An underwater vehicle's welded frame has an upper and a lower ring of 25 × 1.5 mm 316 tube, and this upright joins them at each of four places. The ring tubes run parallel there, with their axes 399 mm apart. A 25 mm rail is welded to the upright 300 mm above the lower axis, in the plane of the ring tubes. On two of the four, a 3 mm tab that carries the camera's bar is welded to the inner side, 224 mm above the lower axis. In a 3 g lift or landing each upright carries 630 N along its length, and a knock across the ring tubes adds 210 N sideways at one end. The frame works in sea water to 500 m and must flood and drain. 40 are needed a year.

Sea water and welding to 316 rings call for the same steel, and a matching 25 × 1.5 mm tube takes the weld's heat evenly with them. Lengthwise the load is trivial: 630 N on 111 mm² is 6 MPa. The sideways knock decides. With both ends fixed, the moment is 210 × 399 / 2 = 42 N m, and a section modulus of 614 mm³ gives 68 MPa, a third of yield.

The tube is sawn to 387 mm and both ends are coped to 25.2 mm, which leaves 0.1 mm round the ring for the weld. The ears stop 6 mm short of the ring's axis.

A 5 mm hole 15 mm from each end floods the tube, so its wall never bears the sea's pressure. With the holes 40 mm from the ends, the lower one's edge would be 31 mm above the top of the lower ring tube, and 12 ml of sea water would stay there on the weld's root, where 316 is apt to pit. At 15 mm the edge is 6 mm above it. That leaves under 3 ml, and 6 mm of metal between hole and cope. So the post still doesn't drain fully: those 3 ml cover the weld's root, so after each dive fresh water must be run in at the upper hole until it has washed the salt out at the lower one. Both holes face along the ring tubes. That puts them on the neutral line when the post bends sideways.

The model, in CadQuery:

```python
"""Post. It lies along x with its middle at the origin; the ring tubes run along z, the lower one's axis at x = -199.5 and the upper one's at x = 199.5."""

import cadquery as cq

TUBE_D, TUBE_WALL, DRAIN_D = 25, 1.5, 5
COPE_D, COPE_BACK = 25.2, 6  # fish mouth of a tube's end, and how far its ears stop short of the other tube's axis
DRAIN_FROM_END = 15  # the frame floods, and drains down to 6 mm above the lower ring tube
RING_LOW = 81
RING_HIGH = 480
length = RING_HIGH - RING_LOW - 2 * COPE_BACK
coped_span = RING_HIGH - RING_LOW
wall = TUBE_WALL

tube = (
    cq.Workplane("YZ")
    .circle(TUBE_D / 2)
    .circle(TUBE_D / 2 - wall)
    .extrude(length / 2, both=True)
)
copes = (
    cq.Workplane("XY")
    .rarray(coped_span, 1, 2, 1)
    .circle(COPE_D / 2)
    .extrude(TUBE_D, both=True)
)
drains = (
    cq.Workplane("XY")
    .rarray(length - 2 * DRAIN_FROM_END, 1, 2, 1)
    .circle(DRAIN_D / 2)
    .extrude(TUBE_D)
)

result = tube.cut(copes).cut(drains)
```
